This cover closes the near side of a robot's wrist, over the reducer that tilts the tool. Origin on the tilt axis, in the joint face; X toward the forearm, Y up, Z outward; mm.

- The housing's face is a disc of radius 88 that runs out to X 108, Y ±72. A raised mark starts at X 114.
- M6 threads: at (91, ±55), and on radius 78 at ±62, ±108 and ±157 degrees.
- The reducer ends 1 below the joint face.
- An M12 vent plug goes in at (89, 0), over a 12 mm hole to the grease room. Its seat is to be 11 above the joint face.
- The joint is bedded in sealant. Bars knock against this side, so none of the cover's own screw heads may stand out.
- Stay within Z 30.
- 100 a year.

Knocks and sunk screws both ask for thickness, and the outside is domed so that bars slide off. A sand casting in A356 gives that shape without milling it from a block.

The cover follows the housing's face and ends at X 108, clear of the mark. It rises from 13 to 16 mm at the rim to 23 at the crown. Left solid, the crown would be a heavy lump that shrinks as it freezes, so the back is hollowed 14 mm deep and the crown is 9 mm thick.

Eight pockets, 12 mm across, are milled down to 6 mm above the joint. They take the 10 mm heads, and at ±108 and ±157 degrees they leave 3.5 mm of wall at the cover's edge. Pockets of 16 mm would leave only 1.5 mm there, which a knock can break out. The M6 heads end 12 mm up. The dome is lowest over them at the two corners, with 14 mm at the pockets' outer edge, so the heads lie 2 mm deep there, and still 1 mm if the casting comes out 1 mm low. With a rim 2 mm lower they would be level with the dome, and would stand out by 1 mm on such a casting. A 26 mm seat takes the vent plug, with its thread right through the 11 mm of metal to the hole behind. The joint face is milled flat for the sealant. A shallow ring is also cut in the crown.

CAD program (build123d, mm):

```python
"""Cheek cover."""

import math
from functools import cache
from typing import NamedTuple
from build123d import *

WORLD = Location()
X, Y, Z = Vector(1, 0, 0), Vector(0, 1, 0), Vector(0, 0, 1)
PITCH = {3: 0.5, 4: 0.7, 5: 0.8, 6: 1, 8: 1.25, 10: 1.5, 12: 1.75, 16: 2}
TAP_DRILL = {3: 2.5, 4: 3.3, 5: 4.2, 6: 5, 8: 6.8, 10: 8.5, 12: 10.2, 16: 14}
CLEARANCE = {3: 3.4, 4: 4.5, 5: 5.5, 6: 6.6, 8: 9, 10: 11, 12: 13.5, 16: 17.5}
COUNTERBORE = {3: 6.5, 4: 8, 5: 10, 6: 11, 8: 15, 10: 18, 12: 20, 16: 26}
LEAD = 0.5  # lead-in chamfer
SEAL_LEAD, SEAL_LEAD_ANGLE = 3, 20  # the lead-in that an O-ring or a lip passes
SEAL_LEAD_WIDTH = SEAL_LEAD * math.tan(math.radians(SEAL_LEAD_ANGLE))
STOCK = 3  # on the machined faces of castings


def facing(way, at=(0, 0, 0), turn=0):
    """A plane through at whose z points along way."""
    way = Vector(way).normalized()
    across = Y if abs(way.X) > 0.99 else (X - way * way.X).normalized()
    return Plane(Vector(at), across, way).location * Rot(0, 0, turn)


def on_y(y, spots):
    return tuple(Vector(x, y, z) for x, z in spots)


def polar(r, angle, centre=(0, 0)):
    return centre[0] + r * math.cos(math.radians(angle)), centre[1] + r * math.sin(math.radians(angle))


def turned_to(place, way):
    return (place * Pos(way)).position - place.position


class Bolts(NamedTuple):
    """A screwed joint: where the heads bear, the way out of the work, and the thickness that is clamped."""

    seats: tuple
    way: Vector
    size: int
    length: int
    grip: float
    sink: float = 0  # height of the counterbore over the seat
    standard: str = "ISO4762"

    def within(self, place):
        back = place.inverse()
        return self._replace(seats=tuple((back * Pos(p)).position for p in self.seats), way=turned_to(back, self.way))

    def places(self):
        return [facing(self.way, p) for p in self.seats]

    @property
    def mouths(self):
        return [p - self.way * self.grip for p in self.seats]

    @property
    def thread_depth(self):
        return self.length - self.grip + 2 * PITCH[self.size]

    @property
    def drill_depth(self):
        return self.thread_depth + 3 * PITCH[self.size]

    def from_behind(self, wall):
        """The same tapped holes, made through a wall from its other side."""
        return Bolts(tuple(p - self.way * wall for p in self.mouths), -self.way, self.size, wall, 0)

    def threads(self):
        return [{"male": False, "d": self.size, "pitch": PITCH[self.size], "from": p, "to": p - self.way * self.thread_depth} for p in self.mouths]


class Cut(NamedTuple):
    """A machined bore, pocket or face: all over its floor is taken away, within a diameter or an outline."""

    floor: Location
    shape: object
    height: float
    island: float = 0  # diameter of a spigot that is left standing
    fit: bool = False  # a seat: it gets a finish pass and a lead-in at this height over the floor
    sealed: bool = False  # an O-ring goes into it, over the long lead-in


def rounded(corners):
    """The circles that round a polygon of (u, v, radius), anticlockwise; a hollow corner gets a negative radius."""
    circles = []
    for before, (u, v, r), after in zip(corners[-1:] + corners[:-1], corners, corners[1:] + corners[:1]):
        a, b = ((Vector(*p[:2]) - Vector(u, v)).normalized() for p in (before, after))
        centre = Vector(u, v) + (a + b).normalized() * (r / math.sin(math.radians(a.get_angle(b)) / 2))
        circles.append((centre.X, centre.Y, r if b.cross(a).Z > 0 else -r))
    return circles


def oblong(u0, u1, v0, v1, r):
    return rounded([(u1, v1, r), (u0, v1, r), (u0, v0, r), (u1, v0, r)])


def outline(circles, place=WORLD):
    """The face inside a string drawn anticlockwise round circles of (u, v, radius)."""
    runs = []
    for (u0, v0, r0), (u1, v1, r1) in zip(circles, circles[1:] + circles[:1]):
        out = math.atan2(v1 - v0, u1 - u0) - math.acos((r0 - r1) / math.hypot(u1 - u0, v1 - v0))
        runs.append((Vector(*polar(r0, math.degrees(out), (u0, v0))), Vector(*polar(r1, math.degrees(out), (u1, v1)))))
    edges = []
    for (a, b), (c, _) in zip(runs, runs[1:] + runs[:1]):
        edges.append(Edge.make_line(a, b))
        if (c - b).length > 1e-6:
            edges.append(Edge.make_tangent_arc(b, b - a, c))
    return Face(Wire(edges)).moved(place)


def disc(d, place=WORLD):
    return Face(Wire.make_circle(d / 2)).moved(place)


def figure(shape, place=WORLD):
    return outline(shape, place) if isinstance(shape, list) else disc(shape, place)


def side_plane(y):
    """Sketches on it are in (x, z)."""
    return facing(-Y, (0, y, 0))


def pad(shape, place, height, edge=0, draft=0):
    """A boss that rises from place, along its z or against it, with draft and a rounded top edge."""
    way = turned_to(place, Z) * math.copysign(1, height)
    face = figure(shape, place)
    with BuildPart() as boss:
        extrude(face if face.normal_at().dot(way) > 0 else -face, abs(height), taper=draft)
        if edge:
            fillet(boss.faces().sort_by(Axis((0, 0, 0), way))[-1].edges(), edge)
    return boss.part


def spun(profile, place=WORLD):
    """A solid of revolution through (radius, z); a third number rounds that corner."""
    with BuildPart() as part:
        revolve(outline(rounded([(*p, 0)[:3] for p in profile]), Plane.XZ.location), Axis.Z)
    return part.part.moved(place)


def sink_holes(points, way, d, depth):
    extrude([disc(d, facing(way, p)) for p in points], depth, dir=-way, mode=Mode.SUBTRACT)


def clear(*joints):
    """Clearance holes and counterbores in the clamped piece."""
    for b in joints:
        sink_holes([p + b.way * (b.sink + STOCK) for p in b.seats], b.way, CLEARANCE[b.size], b.grip + b.sink + STOCK)
        if b.sink:
            sink_holes(b.seats, -b.way, COUNTERBORE[b.size], b.sink)


def tap(*joints):
    """Tapped holes in the piece that the screws go into."""
    for b in joints:
        sink_holes(b.mouths, b.way, b.size, b.thread_depth)
        sink_holes(b.mouths, b.way, TAP_DRILL[b.size], b.drill_depth)


def machine(cuts):
    for cut in cuts.values():
        face = figure(cut.shape, cut.floor)
        extrude(face - disc(cut.island, cut.floor) if cut.island else face, cut.height, dir=turned_to(cut.floor, Z), mode=Mode.SUBTRACT)
    for cut in cuts.values():
        if cut.fit and not cut.island and not isinstance(cut.shape, list):
            r, top = cut.shape / 2, cut.fit
            deep, wide = (SEAL_LEAD, SEAL_LEAD_WIDTH) if cut.sealed else (LEAD, LEAD)
            add(spun([(r - 1, top - deep), (r, top - deep), (r + wide, top), (r - 1, top)], cut.floor), mode=Mode.SUBTRACT)


def plug_at(point, way):
    return Bolts((Vector(point),), way, 12, 10, 0)


WRIST_NEAR = -105
WRIST_HALF = 72
CHEEK_R = 88
CHEEK_END = 108
CHEEK_SPOTS = [(91, side * 55) for side in (-1, 1)] + [polar(78, side * a) for a in (62, 108, 157) for side in (-1, 1)]
CHEEK_BOLTS = Bolts(on_y(WRIST_NEAR - 6, CHEEK_SPOTS), -Y, 6, 20, 6)
WRIST_PLUG = plug_at((89, WRIST_NEAR - 11, 0), -Y)
CHEEK_AT = side_plane(WRIST_NEAR)
CHEEK_SHAPE = [(0, 0, CHEEK_R), (CHEEK_END - 14, 14 - WRIST_HALF, 14), (CHEEK_END - 14, WRIST_HALF - 14, 14)]
CHEEK_CROWN, CHEEK_RIM = 23, 14
CHEEK_BACK = {"joint face": Cut(facing(-Z), oblong(-98, CHEEK_END + 10, -98, 98, 11), STOCK)}
CHEEK_FRONT = {
    **{f"screw pocket {k + 1}": Cut(facing(Z, p), 12, CHEEK_CROWN) for k, p in enumerate(CHEEK_BOLTS.within(CHEEK_AT).seats)},
    "seat of the plug": Cut(facing(Z, WRIST_PLUG.within(CHEEK_AT).seats[0]), 26, CHEEK_CROWN),
    "ring on the crown": Cut(Pos(0, 0, CHEEK_CROWN - 1), 40, 1, 33),
}


@cache
def cheek_skin():
    with BuildPart() as cover:
        add(pad(CHEEK_SHAPE, Pos(0, 0, -STOCK), CHEEK_CROWN + 2 * STOCK, 0, 1.5))
        add(spun([(0, -10), (140, -10), (140, CHEEK_RIM - 2), (CHEEK_R - 4, CHEEK_RIM + 2, 60), (46, CHEEK_CROWN), (0, CHEEK_CROWN)]), mode=Mode.INTERSECT)
        add(spun([(0, -10), (62, -10), (60, 6, 5), (40, 14, 10), (0, 14)]), mode=Mode.SUBTRACT)
    return cover.part


with BuildPart() as cover:
    add(cheek_skin())
    machine(CHEEK_BACK | CHEEK_FRONT)
    clear(CHEEK_BOLTS.within(CHEEK_AT))
    tap(WRIST_PLUG.within(CHEEK_AT))

result = cover.part
```
